The output of a hobby servo takes 0.83 N m and 83 N sideways at its horn. Heights count from the underside of its lower bearing. Both bearings are 6 x 10 x 2.5 mm: the lower, at 0, sits on a fixed 6 mm post; the upper, at 9.7, is held outside by the cover. A 1 mm O-ring in a 7.7 mm gland seals the shaft from 12.3 to 13.6 and is pushed on over the horn's end. The cover ends at 14.1; the horn needs a 25-tooth, 5.9 mm spline 4 mm beyond it, and a 2.6 mm self-tapping screw. A 10-tooth pinion, module 0.6, 25 degrees, shift +0.25, drives from 11.1 mm away between 1.0 and 6.1; above it a wheel comes within 3.6 mm of the axis. A 3 mm sensor shaft, flat 0.75 mm off axis, reaches 8.6. Fixed ribs beyond radius 5.2, above 6.1, limit travel to 95 degrees each way, their faces 1.25 mm past those lines. 200,000 a year.

One PA6-GF30 moulding combines wheel, shaft, spline, stop and sensor socket, so no joint between them can slip.

The 27-tooth wheel is 5.8 mm thick. The lower bearing hides inside it, in a 9.98 mm seat, with 2.3 mm of rim left under the teeth. A 1.8 mm web joins rim and shaft. Above the wheel the shaft is about 6.8 mm across, to pass the neighbouring wheel, then 5.99 mm through the upper bearing.

At the spline's roots, 5.3 mm across round a 2.2 mm screw hole, 0.83 N m gives about 29 MPa in shear. The sideways pull bends the shaft at the upper bearing with about 28 MPa.

The O-ring has to climb over the spline, so 20 degree cones lead it up at the tip and where the grooves run out. 

A lug 2.5 mm wide reaches radius 7.1 and meets the ribs. In the socket, three light ribs press the sensor's shaft against its flat, which takes up the play there.

CAD program (build123d, mm):

```python
"""Output gear. Heights here count from the underside of the servo's case, so the underside of the lower bearing, the brief's 0, lies at z = 23.4."""

import math
from collections import namedtuple
from build123d import *

DRAFT = 0.5
SLOPE = math.tan(math.radians(DRAFT))
WALL = 1.0
LEAD_IN = 0.3
PRESS = 0.02
SLIDE = 0.01
Teeth = namedtuple("Teeth", "count module pressure_angle shift addendum dedendum backlash")
ROOT_CLEARANCE = 0.25  # in modules, like shift, addendum and dedendum
FLANK_ARCS = ((0, 0.04, 0.12), (0.12, 0.26, 0.45), (0.45, 0.7, 1))  # three arcs follow each involute, through these shares of its height


def stage(pinion, wheel, module, pressure_angle, shift, backlash, stub=0.9, wheel_addendum=1):
    """The pinion is shifted out and the wheel in by the same amount; a stub pinion keeps its tip lands; the backlash comes off the wheel."""
    return (Teeth(pinion, module, pressure_angle, shift, stub, wheel_addendum + ROOT_CLEARANCE, 0),
            Teeth(wheel, module, pressure_angle, -shift, wheel_addendum, stub + ROOT_CLEARANCE, backlash))


THIRD_PINION, OUTPUT_WHEEL = stage(10, 27, 0.6, 25, 0.25, 0.045)


def tip_radius(teeth):
    return teeth.module * (teeth.count / 2 + teeth.addendum + teeth.shift)


OUTPUT_WHEEL_Z = (23.4, 29.2)
END_FLOAT = 0.2
BEARING_BORE = 6
BEARING_D = 10
BEARING_W = 2.5
SEAT_D, JOURNAL_D = BEARING_D - PRESS, BEARING_BORE - SLIDE
UPPER_BEARING_Z = 33.1
BEARING_SHOULDER_D = 6.8
RELIEF_D = 9
OUTPUT_WEB = 1.8
SHIM_Z = UPPER_BEARING_Z + BEARING_W
SEAL_LAND_D = 5.93  # the plain shaft at its upper end
SEAL_LEAD_ANGLE, SEAL_LEAD_R = 20, 1  # ISO 3601-2 lead-ins with rounded edges, at the spline's tip and where its grooves run out
SPLINE_TEETH, SPLINE_D, SPLINE_ROOT_D, SPLINE_Z = 25, 5.9, 5.3, (37.1, 41.5)
SPLINE_LANDS, SPLINE_END_D = (0.2, 0.16), 5.2  # tip and root lands, as shares of the pitch; the small end of both lead-ins
HORN_PILOT_D, HORN_PILOT_DEPTH = 2.1, 7
LUG_W = 2.5
LUG_R = 7.1
LUG_H = 2.5
POT_SHAFT_D = 3
POT_FLAT = 0.75
POT_SHAFT_END = 32
POT_PLAY = 0.1
SOCKET_RIBS, SOCKET_RIB_W = (120, 180, 240), 0.4  # a finger's push sets the shaft between them and the flat


def level(z, down=False):
    """The sketch plane at height z; down turns it over, for features that taper downward."""
    return Plane((0, 0, z), x_dir=(1, 0, 0), z_dir=(0, 0, -1 if down else 1))


def turn(profile, x=0.0, y=0.0, mode=Mode.ADD):
    """Revolves a profile of (diameter, z) about the upright through x, y; it is closed along the axis."""
    with BuildSketch(Plane((x, y, 0), x_dir=(1, 0, 0), z_dir=(0, -1, 0))) as sketch:
        with BuildLine():
            ends = [(0, z) for d, z in (profile[-1], profile[0]) if d]
            Polyline(*[(d / 2, z) for d, z in profile], *ends, close=True)
        make_face()
    revolve(sketch.sketch, Axis((x, y, 0), (0, 0, 1)), mode=mode)


def boss(d, root, end):
    """Profile of a drafted boss that is d across at its end."""
    return [(d + 2 * SLOPE * abs(end - root), root), (d, end)]


def seat(d, mouth, floor, lead_in=LEAD_IN):
    """Profile of a parallel seat with a chamfered mouth."""
    return [(d + 2 * lead_in, mouth), (d, mouth + math.copysign(lead_in, floor - mouth)), (d, floor)]


def cored(d, mouth, floor, lead_in=LEAD_IN):
    """Profile of a drafted hole with a chamfered mouth, d across at its floor."""
    return seat(d + 2 * SLOPE * abs(mouth - floor), mouth, floor, lead_in)[:2] + [(d, floor)]


def polar(r, angle):
    return r * math.cos(angle), r * math.sin(angle)


def toothed(teeth, z):
    """Involute teeth with round roots, one tooth on +x."""
    count, module, pressure_angle, shift, addendum, dedendum, backlash = teeth
    alpha, pitch = math.radians(pressure_angle), 2 * math.pi / count
    base, tip = module * count / 2 * math.cos(alpha), tip_radius(teeth)
    root = tip - (addendum + dedendum) * module
    foot = root + ROOT_CLEARANCE * module
    start = max(base, foot)

    def half_tooth(r):
        roll = math.acos(min(base / r, 1))
        return (math.pi / 2 + 2 * shift * math.tan(alpha) - backlash / module) / count + math.tan(alpha) - alpha - math.tan(roll) + roll

    with BuildLine(mode=Mode.PRIVATE) as tooth:
        for side in (-1, 1):
            for shares in FLANK_ARCS:
                ThreePointArc(*[polar(r, side * half_tooth(r)) for r in (start + share * (tip - start) for share in shares)])
            if foot < base:
                Line(*[polar(r, side * half_tooth(r)) for r in (foot, base)])
        ThreePointArc(*[polar(tip, side * half_tooth(tip)) for side in (-1, 0, 1)])
        ThreePointArc(polar(foot, half_tooth(foot)), polar(root, pitch / 2), polar(foot, pitch - half_tooth(foot)))
    with BuildSketch(level(z)) as sketch:
        make_face([edge.rotate(Axis.Z, k * 360 / count) for k in range(count) for edge in tooth.edges()])
    return sketch.sketch


def flatted(z, d=POT_SHAFT_D, flat=POT_FLAT, ribs=()):
    """The section of the potentiometer's shaft end or of its socket, less the ribs at the given angles."""
    with BuildSketch(level(z)) as sketch:
        Circle(d / 2)
        with Locations((flat, 0)):
            Rectangle(d, d, align=(Align.MIN, Align.CENTER), mode=Mode.SUBTRACT)
        for angle in ribs:
            with PolarLocations(POT_SHAFT_D / 2 - PRESS, 1, angle):
                Rectangle(WALL, SOCKET_RIB_W, align=(Align.MIN, Align.CENTER), mode=Mode.SUBTRACT)
    return sketch.sketch


def seal_lead(d):
    """Length of a lead-in that takes the O-ring up to the diameter d."""
    return (d - SPLINE_END_D) / 2 / math.tan(math.radians(SEAL_LEAD_ANGLE))


def output_shaft():
    """The upper bearing's shoulder and journal, the seal's land, and the cone on which the spline's grooves run out."""
    with BuildPart() as part:
        shoulder, land_top = UPPER_BEARING_Z - END_FLOAT, SPLINE_Z[0]
        turn([*boss(BEARING_SHOULDER_D, OUTPUT_WHEEL_Z[1], shoulder), (JOURNAL_D, shoulder), (JOURNAL_D, SHIM_Z),
              (SEAL_LAND_D, land_top), (SPLINE_END_D, land_top + seal_lead(SEAL_LAND_D))])
        fillet(part.edges().filter_by(GeomType.CIRCLE).sort_by(Axis.Z)[-2], SEAL_LEAD_R)
    return part.part


with BuildPart() as part:
    (low, high), (spline_low, top) = OUTPUT_WHEEL_Z, SPLINE_Z
    step = 2 * math.pi / SPLINE_TEETH
    with BuildSketch(level(spline_low)):
        tip, root = SPLINE_LANDS
        corners = ((SPLINE_D, -tip / 2), (SPLINE_D, tip / 2), (SPLINE_ROOT_D, (1 - root) / 2), (SPLINE_ROOT_D, (1 + root) / 2))
        Polygon(*[polar(d / 2, (k + share) * step) for k in range(SPLINE_TEETH) for d, share in corners], align=None)
    extrude(amount=top - spline_low, taper=DRAFT)
    # the O-ring rides up a cone on to the teeth
    turn([(JOURNAL_D, spline_low), (JOURNAL_D, top - seal_lead(JOURNAL_D)), (SPLINE_END_D, top)], mode=Mode.INTERSECT)
    cone = part.faces().filter_by(GeomType.CONE)[0]
    fillet(cone.edges().group_by(Axis.Z)[0], SEAL_LEAD_R)
    extrude(toothed(OUTPUT_WHEEL, low), amount=high - low)
    add(output_shaft())
    with BuildSketch(level(high)):
        Rectangle(LUG_R, LUG_W, align=(Align.MIN, Align.CENTER))
    extrude(amount=LUG_H, taper=DRAFT)
    # from below: the lower bearing's seat, a relief over its inner ring, and the socket, whose ribs press the potentiometer's flat home
    web = high - OUTPUT_WEB
    turn([*seat(SEAT_D, low, low + BEARING_W), (RELIEF_D, low + BEARING_W), (RELIEF_D, web)], mode=Mode.SUBTRACT)
    extrude(flatted(web, POT_SHAFT_D + POT_PLAY, ribs=SOCKET_RIBS), amount=POT_SHAFT_END + LEAD_IN - web, mode=Mode.SUBTRACT)
    extrude(flatted(web, POT_SHAFT_D + 2 * LEAD_IN, POT_FLAT + LEAD_IN), amount=3 * LEAD_IN, taper=30, mode=Mode.SUBTRACT)
    turn(cored(HORN_PILOT_D, top, top - HORN_PILOT_DEPTH), mode=Mode.SUBTRACT)

result = part.part
```
